This part closes the top of a pool cleaner's water motor and carries the hose swivel. Datum: x from mid-width, y rearward from the axle, z up from the joint.

- Lower chamber: 44 mm radius about y 10.5, 48 mm wide inside.
- Rotor necks, 14.8 mm diameter, leave through both sides at y 12.3, z 0.
- Swivel: vertical at y −12, journal 39 mm by 8 mm long, 41 mm flange below with its top at z 49.6; a washer lies at z 58.
- Three 4.2 mm screws at (0, −42.5) and (±37, 38). They clamp an outer cover at z 32.5; the chassis has 6.4 mm pilots, 2 mm high.
- Steel pins at y 12.3, −9 and −39, z 0, end at x −64.2 and must not slide out. Gears of 32 mm diameter turn on the last two.
- Up to 34 kPa of vacuum inside; pool water, sun.
- 20,000 a year.

The cover has to finish the chamber, guide the swivel and stop three pins, so one ASA moulding does all three. ASA stands sun and pool water.

The roof is round behind and square in front. The swivel's opening reaches forward to y −33, where a round roof would already have dropped almost to the joint. The square front lets the opening draw over its full width. Walls are 2.5 mm; 34 kPa on the 48 mm wide front gives 0.034 × 48²/(2 × 2.5²) = 6 MPa. The flat sides are loaded harder: they are 88 mm long at the joint, where their edge is free. Without the roof's help they would see 0.034 × 88²/(2 × 2.5²) = 21 MPa, still under half of ASA's yield strength of about 45 MPa.

The neck has a 39.3 mm bore with a ledge at z 50, under which the swivel's flange bears. Three hollow posts drop over the chassis pilots and take the screw clamp directly, tied to the drum by ribs.

A side arm ends in a cross bar 0.5 mm beyond the pins. Its two bars are 2.6 mm wide and pass through the dips beside the gears, so the arm stays low.

CAD program (build123d, mm):

```python
"""Turbine cover."""

import math
from build123d import *

DRAFT = 0.75
FINE_DRAFT = 0.6  # screw posts and the swivel's bore
LEAN = math.tan(math.radians(DRAFT))
FINE = math.tan(math.radians(FINE_DRAFT))
WALL = 2.5
PINION_TEETH = 12
IDLER_TEETH = 30
DRIVE_TEETH = 32
OUTER_RING_TEETH = 152
SHIFT = 0.3  # profile shift of the rotor's pinion; it sets the rotor's axis this much further from the next gear
DRIVE_Y = -(OUTER_RING_TEETH - PINION_TEETH) / 2
IDLER_2_Y = DRIVE_Y + (DRIVE_TEETH + IDLER_TEETH) / 2
IDLER_1_Y = IDLER_2_Y + IDLER_TEETH
TURBINE_Y = IDLER_1_Y + (IDLER_TEETH + PINION_TEETH) / 2 + SHIFT
PIN_X = -64.2  # outer end of the idler pins and the turbine shaft
CHAMBER_Y, CHAMBER_R, CHAMBER_HALF = 10.5, 44, 24
ROTOR_NECK_R = 7.3
SCREWS = [(0, -42.5), (-37, 38), (37, 38)]
BOSS_R = 4.5
SCREW_SEAT_Z = 35
SWIVEL_Y, NECK_Z, NECK_R = -12, 58, 23
SWIVEL_JOURNAL = 8
SWIVEL_D = 39


def polar(r, degrees):
    return r * math.cos(math.radians(degrees)), r * math.sin(math.radians(degrees))


def outline(*points):
    """A face through points; a pair of points in place of one is an arc through the first to the second."""
    edges, last = [], Vector(points[0])
    for point in (*points[1:], points[0]):
        arc = isinstance(point[0], tuple)
        end = Vector(point[1] if arc else point)
        if (end - last).length > 1e-6:
            edges.append(Edge.make_three_point_arc(last, point[0], end) if arc else Edge.make_line(last, end))
        last = end
    face = Face(Wire(edges))
    return face if face.normal_at().Z > 0 else -face


def disc(r, x=0, y=0):
    return Pos(x, y) * Face(Wire.make_circle(r))


def oblong(x0, x1, y0, y1):
    return outline((x0, y0), (x1, y0), (x1, y1), (x0, y1))


def drafted(face, z0, z1, angle=DRAFT):
    """The face at z0, drawn to z1 with draft: it is smaller there."""
    step, edges = abs(z1 - z0) * math.tan(math.radians(angle)), face.edges()
    if len(edges) == 1:
        r = edges[0].radius
        return Pos(edges[0].arc_center) * turned((0, z0), (r, z0), (r - step, z1), (0, z1))
    if any(edge.geom_type != GeomType.LINE for edge in edges):
        return Solid.extrude_taper(Pos(Z=z0) * (face if z1 > z0 else -face), (0, 0, z1 - z0), angle)
    return drafted_polygon([edge @ 0 for edge in face.outer_wire().order_edges()], z0, z1, step)


def drafted_polygon(points, z0, z1, step):
    """A polygon at z0, drawn to z1, where each of its sides lies further in by step."""
    near = [Vector(*tuple(point)[:2], z0) for point in points]
    sides = [(b - a).normalized() for a, b in zip(near, near[1:] + near[:1])]
    turn = math.copysign(1, sum(a.cross(b).Z for a, b in zip(near, near[1:] + near[:1])))
    normals = [Vector(-side.Y, side.X) * turn for side in sides]
    far = [p + (a + b) * (step / (1 + a.dot(b))) + Vector(0, 0, z1 - z0) for p, a, b in zip(near, normals[-1:] + normals[:-1], normals)]
    walls = [(near[k - 1], near[k], far[k], far[k - 1]) for k in range(len(near))]
    return Solid(Shell([Face(Wire.make_polygon(corners)) for corners in (near, far, *walls)]))


def half_section(*points):
    """The sketch of a round feature, through (r, z) points."""
    return Plane.XZ * outline(*points)


def turned(*points):
    """A body of revolution about z, for cores and other tools."""
    return Solid.revolve(half_section(*points), 360, Axis.Z)


def across(face, x0, x1):
    """A (y, z) outline drawn straight from x0 to x1."""
    return Solid.extrude(Plane.YZ.offset(x0) * face, (x1 - x0, 0, 0))


def lengthwise(*points):
    """An (x, z) outline drawn through the whole body, fore and aft."""
    return Solid.extrude(Plane.XZ.offset(120) * outline(*points), (0, 240, 0))


def band(x0, x1, wider):
    """All that lies between x0 and x1 at the joint, z = 0; its sides lean, so that it is wider above (1) or below (-1)."""
    step = 110 * LEAN * wider
    return lengthwise((x0 + step, -110), (x1 - step, -110), (x1 + step, 110), (x0 - step, 110))


CHAMBER_OUT = CHAMBER_HALF + WALL


def upper_drum(inset):
    """The upper half of the chamber: round behind, square in front under the swivel."""
    r, half = CHAMBER_R + WALL - inset, CHAMBER_OUT - inset
    y, z = polar(r, 45)
    profile = outline((CHAMBER_Y - r, 0), (CHAMBER_Y - r + r * LEAN, r), (CHAMBER_Y, r), ((CHAMBER_Y + y, z), (CHAMBER_Y + r, 0)))
    return across(profile, -half - 1, half + 1) & band(-half, half, -1)


def arm_bars():
    """The side arm's two bars and its cross bar, which keeps shaft and pins in: plan, underside and top."""
    bars = [(oblong(PIN_X - 1.3, 1 - CHAMBER_OUT, y - 1.3, y + 1.3), 12, 18) for y in ((IDLER_1_Y + IDLER_2_Y) / 2, IDLER_1_Y + 13)]
    return [*bars, (oblong(PIN_X - 3.1, PIN_X - 0.5, IDLER_2_Y - 6, TURBINE_Y + 6), 0, 19)]


with BuildPart() as cover:
    add(upper_drum(0))
    add(drafted(disc(NECK_R, 0, SWIVEL_Y), CHAMBER_R + 1, NECK_Z))
    for x, y in SCREWS:
        add(drafted(disc(BOSS_R + 0.2, x, y), 0, SCREW_SEAT_Z - WALL, FINE_DRAFT))
        tie = oblong(-1.2, 1.2, y, CHAMBER_Y - CHAMBER_R - 0.5) if x == 0 else oblong(*sorted((x, math.copysign(CHAMBER_HALF + 0.7, x))), y - 1.2, y + 1.2)
        add(drafted(tie, 0, SCREW_SEAT_Z - 4))
    for plan, underside, top in arm_bars():
        add(drafted(plan, underside, top))
    add(upper_drum(WALL), mode=Mode.SUBTRACT)
    ledge_z, bore = NECK_Z - SWIVEL_JOURNAL, SWIVEL_D / 2 + 0.15
    add(Pos(0, SWIVEL_Y) * turned((0, CHAMBER_R - 1), (20.95, CHAMBER_R - 1), (20.85, ledge_z), (bore, ledge_z),
                                  (bore + SWIVEL_JOURNAL * FINE, NECK_Z), (0, NECK_Z)), mode=Mode.SUBTRACT)
    add(across(disc(ROTOR_NECK_R + 0.6, TURBINE_Y), -CHAMBER_OUT - 1, CHAMBER_OUT + 1), mode=Mode.SUBTRACT)
    for x, y in SCREWS:
        add(Pos(x, y) * turned((0, 0), (3.4, 0), (3.4, 2.2), (2.6, 2.2), (2.28, SCREW_SEAT_Z - WALL), (0, SCREW_SEAT_Z - WALL)), mode=Mode.SUBTRACT)

result = cover.part
```
